An overhead tube rail hangs from roof trusses on upright 8 mm steel rods. Some of these need a brace against sway, and that's your part.

Take as datum the point on the hanger's axis where its flat lug ends and the bare rod begins. Carriages pass 7 mm below this point, so stay above it. The brace joins the hanger just above the datum. Its top goes into a truss clamp for M8 rod, level with the hanger's own tip at 360 mm, and anywhere from 150 to 250 mm to the side.

The worst load is a carriage hitting the end buffer under power: about 2.1 kN level, in the brace's plane and away from its top, so that the brace is pulled. Bare hanger rod bends easily, so mind where your line of force meets it. The air is damp. We need 1,800 a year.

The clamp takes M8 rod, so the stay is 8 mm S235 rod, bent once. It's galvanised only after it has been welded on, because hot zinc gives off harmful fumes and the weld needs its coat too. The clamp's nuts would find no hold on plain rod, so the top 50 mm is threaded M8, as on the hangers. The thread is cut while the rod is still straight, and the model shows it at its full 8 mm, without the grooves. It's masked in the zinc bath, so that the nuts still run on it, and gets zinc-rich paint once they are tight. A straight foot 16 mm long lies against the hanger and is welded along it. The rod then leans 30 degrees, which puts its tip about 203 mm from the hanger's axis and level with the hanger's tip.

The bend matters most. The sloping part's line should meet the hanger close to the lug, because any height between them bends the bare rod. With a short foot and a bend radius of 16 mm on the centre line, the line crosses the hanger's axis 6.4 mm above the lug. A longer foot would raise that point by as much as it grew.

A level 2.1 kN becomes 2.1 / sin 30° = 4.2 kN along the rod, or 84 MPa. Bending at the foot adds to this. Where the weld ends, the rod's centre is 16 × (1 - cos 30°) = 2.14 mm off the line of force, so it bends under 4.2 kN × 2.14 mm = 9 N m, or 179 MPa. The pull along the foot adds 84 × cos 30° = 72 MPa, which makes 251 MPa in all. That's over the steel's 235, so the rod's skin yields there. The whole section gives way only at about 18 N m, but this blow should be tested. The thread, which lies far from this bending, has 36.6 mm² to carry the 4.2 kN: 115 MPa, well under 235.

The model, in build123d:

```python
"""Stay. Its foot is welded along a hanger, above the lug; it leans toward +x.

The origin is the lower end of the foot's axis: level with the datum, and 8 mm from it toward +x.
"""

import math
from build123d import *

HANGER_D = 8
HANGER_L = 380
LUG_SLOT = 20
STAY_FOOT, STAY_BEND_R, STAY_LEAN = 16, 16, 30  # sway braces, aimed at the lug's head and clamped to the truss like the hangers
STAY_THREAD_L = 50  # M8, at the top, for the truss clamp's nuts; drawn as plain rod


def polar(radius, degrees, centre=(0, 0)):
    return centre[0] + radius * math.cos(math.radians(degrees)), centre[1] + radius * math.sin(math.radians(degrees))


STAY_RISE = HANGER_L - LUG_SLOT - STAY_FOOT - (STAY_BEND_R + HANGER_D / 2) * math.sin(math.radians(STAY_LEAN))  # its tip ends level with the hangers'
STAY_SLANT = round(STAY_RISE / math.cos(math.radians(STAY_LEAN)), 1)

centre = (STAY_BEND_R, STAY_FOOT)
with BuildPart() as stay:
    with BuildLine(Plane.XZ):
        Line((0, 0), (0, STAY_FOOT))
        CenterArc(centre, STAY_BEND_R, 180, -STAY_LEAN)
        PolarLine(polar(STAY_BEND_R, 180 - STAY_LEAN, centre), STAY_SLANT, 90 - STAY_LEAN)
    with BuildSketch():
        Circle(HANGER_D / 2)
    sweep()

result = stay.part
```
